This part closes the bottom of an electronics box and gives the box's removable side cover something to seal on.
- Datum: the inner face of the box's back wall. The cover's inner face is 177.6 mm from it.
- Between the end walls the box is 318.8 mm long; from the underside of its roof to its lower edge it measures 210.8 mm.
- A foam strip, 9.5 mm wide and 4 thick, lies between this part and the cover and should be squeezed to 3 mm.
- Two hooks on the cover catch behind this part at the front, up to 12 mm from the end wall.
- Electronics are fitted and serviced through the open side.
- The back wall meets one end wall in a bend of 1.2 mm inside radius; left and right boxes are mirrored.
- Rain, and splashes from below. 100 a year.

Floor and sealing face meet along the box's lower edge, so I make them from one sheet with one bend. That removes a seam exactly where water would collect.

The sealing face stands 174.6 mm from the back wall, which leaves the 3 mm for the squeezed foam. It is a frame 12 mm wide at the top and the ends, and 13.2 mm at the bottom, where the bend leaves 10.8 mm of it flat: enough for the 9.5 mm strip and for the cover's hooks to grip behind. The window inside it, 295 x 186 mm, is as large as that border allows, because every unit goes in and out through it.

The sheet is 1.2 mm DC01, which folds tightly and welds to the box's walls. The floor's two far corners are rounded to 1.2 mm, the inside radius of the bend in the box, so that the floor fits into it. Both are rounded, so the same part fits left and right boxes. At the end without a bend this leaves a gap of 1.2 x (√2 - 1) = 0.5 mm across the corner; a straight cut of 1.2 mm would leave a triangular hole 0.85 mm deep. I have the floor welded to the walls without a break, through both corners, and the weld fills the gap, so that no splashes get in from below.

CAD program (CadQuery, mm):

```python
"""Panel frame. Welded inside the control box's open side, for the cover's seal to lie on; its long flange is the box's floor.

z = 0 is the back of the sealing face, 173.4 mm from the inner face of the box's back wall; +z points to the cover and +y to the roof.
"""

import cadquery as cq

SHEET = 1.2
BEND_R = 1.2
BOX_W = 180
BOX_H = 387
BOX_STEP = 80
BOX_REAR = 400
OVERHANG = 175
SEAL_GAP = 3
JAMB_W = 12
BOX_HALF = BOX_W / 2
SILL_X = BOX_HALF - SHEET - SEAL_GAP
CONTROL_ROOM = (BOX_REAR - SHEET - BOX_STEP, BOX_H - OVERHANG - 2 * SHEET)

(long, high), deep = CONTROL_ROOM, SILL_X + BOX_HALF - 2 * SHEET

frame = (
    cq.Workplane("YZ")
    .polyline([
        (high / 2, 0),
        (high / 2, SHEET),
        (-high / 2 - SHEET, SHEET),
        (-high / 2 - SHEET, -deep),
        (-high / 2, -deep),
        (-high / 2, 0),
    ])
    .close()
    .extrude(long / 2, both=True)
)
frame = frame.edges(cq.selectors.NearestToPointSelector((0, -high / 2, 0))).fillet(BEND_R)
frame = frame.edges(">Z and <Y").fillet(BEND_R + SHEET)
frame = frame.edges("|Y and <Z").fillet(BEND_R)  # fits the bend in the box; at the other end the weld fills the corner

window = (
    cq.Workplane("XY")
    .rect(long - 2 * JAMB_W, high - 2 * JAMB_W)
    .extrude(SHEET)
    .edges("|Z")
    .fillet(2)
)

result = frame.cut(window)
```
